This part sits on the taped mains coil of a transformer. It anchors four leads, keeps five soldered joints apart and holds a thermal fuse against the coil.

Heights are from the coil's axis, sideways positions from its centreline, depths from the divider's face. The coil's top is flat at 21.2 mm, out to 11.3 mm each side. A divider, 24.0 mm high, and a flange stand 15.3 mm apart. A cover's ceiling is at 28.1 mm, and 0.2 mm tape goes over your part.

The fuse is 5.2 wide, 4.1 deep and 2.3 mm high, centred at -6.25 mm and 2.9 mm deep. Wire ends rise at the flange at -8.5, 0, 4.4 and 8.8 mm. Leads with 2.8 mm jackets leave over the divider, at -4.4, 0, 4.4 and 8.8 mm. Each must hold a 44 N pull. The coil runs at 105 °C. Quantity: 200,000 a year.

The pull should end in the divider, not in the solder. Three pairs of teeth stand at the front of each lead's cell, 2.2 mm apart, so they squeeze the 2.8 mm jacket by 0.6 mm. Their top edges are bevelled so that the lead can be pressed in. The saddle's front then bears on the top 2.8 mm of the divider.

Six ribs, 1 mm thick at 4.4 mm pitch, form five cells, one for each joint. They stand on the coil and carry a 0.8 mm deck at 24.3 mm, so the leads clear the divider. Below the deck there is 2.3 mm for the fuse, and one rib is cut away to make room.

The ribs end at 27.1 mm, under the tape and the ceiling. The material is flame-retardant PA6-GF30, for heat and stiffness. The mould parts at the deck and the ribs are drafted, so it needs no slides.

The part in build123d (millimetres):

```python
"""Primary saddle. One cell for each mains joint, and the thermal fuse under its deck; a pull on a lead bears on the divider

The origin is on the coil's axis, with z up and y toward the flange; the divider's face is at y = 0.1, so depths from it are 0.1 less than y.
"""

from build123d import *

DRAFT = 0.5
BORE, TUBE_WALL, TUBE_R, LEAD_IN = 22.6, 1, 1, 0.4
TUBE = BORE / 2 + TUBE_WALL
BOBBIN_L = 33
FLANGE_T = 1.1
DIVIDER_T = 2.8
BUILD = 8.7
SEC_W = 12.7
PRI_W = BOBBIN_L - 2 * FLANGE_T - DIVIDER_T - SEC_W
PRI_Y = BOBBIN_L / 2 - FLANGE_T - PRI_W / 2
TAPE_T = 0.2
WRAP_Z = TUBE + BUILD + TAPE_T
FUSE_W = 5.2
FUSE_L = 4.1
FUSE_T = 2.3
FUSE_PITCH = 3.7
LEAD_D, GRIP_W = 2.8, 2.2
DECK_T, RIB_T, CELL = 0.8, 1, 4.4
TOOTH_T, TOOTH_PITCH, TEETH = 0.8, 1.8, 3
CELL_X = {name: (i - 2) * CELL for i, name in enumerate(["start", "black", "white", "red", "orange"])}
PRI_DECK_L, PRI_DECK_Z, PRI_JOINT_Y = 7.5, WRAP_Z + FUSE_T + DECK_T, 10
FUSE_X, FUSE_Y = CELL_X["black"] - FUSE_PITCH / 2, 3
PRIMARY = (PRI_Y, PRI_W, PRI_DECK_Z, PRI_JOINT_Y)


def coil_outline(depth):
    with BuildSketch() as outline:
        RectangleRounded(2 * (TUBE + depth), 2 * (TUBE + depth), TUBE_R + depth)
    return outline.sketch


def saddle(section, deck, ribs, grips):
    """A deck on ribs that stand on the coil. Each lead is pressed between three pairs of teeth at its front edge."""
    y, width, z, _ = section
    with BuildPart() as body:
        with BuildSketch(Plane.XY.offset(z)):
            add(deck)
        extrude(amount=-DECK_T)
        for height in LEAD_D, TUBE - z:
            with BuildSketch(Plane.XY.offset(z)):
                add(ribs)
            extrude(amount=height, taper=DRAFT)
        with BuildSketch(Plane.XZ.offset(-y)):
            add(coil_outline(BUILD + TAPE_T))
        extrude(amount=width, both=True, mode=Mode.SUBTRACT)
        with BuildSketch(mode=Mode.PRIVATE) as pair:
            with GridLocations((CELL + GRIP_W) / 2, 0, 2, 1):
                Rectangle((CELL - GRIP_W) / 2, LEAD_D)
            chamfer(pair.vertices().sort_by_distance((0, LEAD_D))[:2], LEAD_IN)
        with BuildSketch(*[Plane.XZ.offset(width / 2 - y - i * TOOTH_PITCH) for i in range(TEETH)]):
            with Locations([(x, z + LEAD_D / 2) for x in grips]):
                add(pair.sketch)
        extrude(amount=-TOOTH_T)
    return body.part


with BuildSketch() as deck, Locations((0, PRI_Y - (PRI_W - PRI_DECK_L) / 2)):
    Rectangle(len(CELL_X) * CELL, PRI_DECK_L)
with BuildSketch() as ribs, Locations((0, PRI_Y)), GridLocations(CELL, 0, len(CELL_X) + 1, 1):
    Rectangle(RIB_T, PRI_W)
with BuildPart() as body:
    add(saddle(PRIMARY, deck.sketch, ribs.sketch, [x for name, x in CELL_X.items() if name != "start"]))
    with Locations((FUSE_X, FUSE_Y, WRAP_Z)):
        Box(FUSE_W, 2 * FUSE_L, 2 * FUSE_T, mode=Mode.SUBTRACT)

result = body.part
```
